A drone's outrunner motor should pull its own cooling air past the coils and throw it out sideways. Design the fan ring that hangs under the turning magnet ring.

Heights count from the magnet ring's lower face.
- Magnet ring: 67 mm outside, 64.6 mm bore; its magnets begin 4.5 mm up.
- Stator: 60 mm across. The fan is already on the magnet ring when this is lowered over the stator.
- Fixed motor plate: 5.8 mm below.
- Fixed guard ring with slots: 68.4 mm bore. It is a closed band from 0.5 to 4.5 mm below, and the slots run from there to 8 mm below.

It turns at up to 5,770 rpm, clockwise on half the motors and anticlockwise on the others; one part must serve both. Damp air with traces of spray passes through. 80,000 a year.

One part for both directions rules out curved blades, so the 30 vanes are straight and radial. They give up some airflow for that.

The gaps set the rest. The bore is 60.4 mm, to pass the 60 mm stator at assembly. The outside is 66.6 mm, which leaves 0.9 mm to the guard ring. The vanes hang from a 1.4 mm flange and end 5.1 mm below the magnet ring, 0.7 mm clear of the motor plate. They are 1.3 mm thick at the root, with 1° of draft.

The vanes sit too high for the guard ring's slots. They stand 1.4 to 5.1 mm below the magnet ring and the slots begin at 4.5 mm, so only 0.6 mm of their 3.7 mm height blows straight out; the rest blows against the closed band, 0.9 mm away. The motor plate keeps the vanes from going lower, so the guard ring's designer is asked to begin the slots 2 mm below the magnet ring, 2.5 mm higher than in the brief. That leaves a band 1.5 mm high and opens 3.1 mm of the vanes. The fan is drawn for these raised slots and needs them: behind the brief's band, most of each vane stays shut in.

A spigot 2.5 mm high centres the fan in the magnet ring's bore and gives the adhesive a second face. It ends 2 mm short of the magnets.

Glass-filled nylon is light and stiff, and at 20 m/s rim speed (33.3 mm x 604 rad/s) the load on it is small. It is moulded with the parting under the flange, so the vanes draw straight out.

The part in build123d (millimetres):

```python
"""Motor fan. Hangs from the magnet ring, draws air under the coils, and throws it out of the guard ring's slots. The magnet ring's lower face is at z = 19.5 (YOKE_Z)"""

import math
from build123d import *

DRAFT = 1
BELL_D = 67
YOKE_Z = 19.5
YOKE_BORE = 64.6
FAN_BORE, FAN_T, FAN_Z, FAN_VANES, YOKE_SPIGOT = 60.4, 1.4, 14.4, 30, 2.5
UP = (0, 0, 1)


def tan(degrees):
    return math.tan(math.radians(degrees))


def rectangle(x0, x1, y0, y1, r=0):
    return [(x0, y0, r), (x1, y0, r), (x1, y1, r), (x0, y1, r)]


def inset(points, by):
    """The outline of corners (x, y) or (x, y, radius), moved inward."""
    spots = [Vector(*p[:2]) for p in points]
    turn = math.copysign(1, sum(a.cross(b).Z for a, b in zip(spots, spots[1:] + spots[:1])))
    out = []
    for k, (p, here) in enumerate(zip(points, spots)):
        come, go = (here - spots[k - 1]).normalized(), (spots[(k + 1) % len(spots)] - here).normalized()
        moved = here + Vector(-come.Y - go.Y, come.X + go.X) * (turn * by / (1 + come.dot(go)))
        radius = p[2] if len(p) > 2 else 0
        out.append((moved.X, moved.Y, radius and max(radius - by * turn * math.copysign(1, come.cross(go).Z), 0.3)))
    return out


def sides(points, z=0):
    """The lines and arcs through corners (x, y) or (x, y, radius), in order."""
    spots, corners, edges = [Vector(*p[:2], z) for p in points], [], []
    for k, (p, here) in enumerate(zip(points, spots)):
        back, on = (spots[k - 1] - here).normalized(), (spots[(k + 1) % len(spots)] - here).normalized()
        if len(p) > 2 and p[2]:
            half = math.radians(back.get_angle(on)) / 2
            reach = p[2] / math.tan(half)
            corners.append((here + back * reach, here + (back + on).normalized() * (p[2] / math.sin(half) - p[2]), here + on * reach))
        else:
            corners.append((here,))
    for corner, following in zip(corners, corners[1:] + corners[:1]):
        if len(corner) > 1:
            edges.append(Edge.make_three_point_arc(*corner))
        if (following[0] - corner[-1]).length > 1e-5:
            edges.append(Edge.make_line(corner[-1], following[0]))
    return edges


def outline(points, z=0):
    return Wire(sides(points, z))


def drafted_face(a, b):
    """The plane or cone between an edge and its inset copy."""
    if a.geom_type == GeomType.LINE:
        return Face(Wire.make_polygon([a @ 0, a @ 1, b @ 1, b @ 0]))
    if (a.arc_center - b.arc_center).cross(Vector(UP)).length > 1e-6:
        return Face.make_surface_from_curves(a, b)
    return Face.revolve(Edge.make_line(a @ 0, b @ 0), math.degrees(a.length / a.radius), Axis(a.arc_center, (a % 0).cross(a % 0.1)))


class Turned(BasePartObject):
    """A profile of (radius, height) corners, revolved about the plane's z."""

    def __init__(self, profile, on=Plane.XY, mode=Mode.ADD):
        super().__init__(on * Solid.revolve(Plane.XZ * Face(outline(profile)), 360, Axis.Z), mode=mode)


class Prism(BasePartObject):
    """An outline at z0, extruded to z1 with draft; with "back" it is also extruded the other way."""

    def __init__(self, points, z0, z1, draft=0, back=None, on=Plane.XY, mode=Mode.ADD):
        levels = [z0, z1] if back is None else [back, z0, z1]
        if draft:
            rings = [sides(inset(points, abs(z - z0) * tan(draft)), z) for z in levels]
            walls = [drafted_face(a, b) for low, high in zip(rings, rings[1:]) for a, b in zip(low, high)]
            solid = Solid(Shell([Face(Wire(rings[0])), *walls, Face(Wire(rings[-1]))])).fix()
        else:
            solid = Solid.extrude(Face(outline(points, levels[0])), (0, 0, z1 - levels[0]))
        super().__init__(on * solid, mode=mode)


r, bore, spigot = BELL_D / 2 - 0.2, FAN_BORE / 2, YOKE_BORE / 2 - 0.03
with BuildPart() as fan:
    Turned([(bore, YOKE_Z - FAN_T), (r, YOKE_Z - FAN_T), (r, YOKE_Z), (spigot, YOKE_Z), (spigot, YOKE_Z + YOKE_SPIGOT - 0.4),
            (spigot - 0.4, YOKE_Z + YOKE_SPIGOT), (bore + 0.2, YOKE_Z + YOKE_SPIGOT)])
    with PolarLocations(0, FAN_VANES):
        Prism(rectangle(bore + 0.1, r - 0.1, -0.65, 0.65), YOKE_Z - FAN_T, FAN_Z, DRAFT)

result = fan.part
```
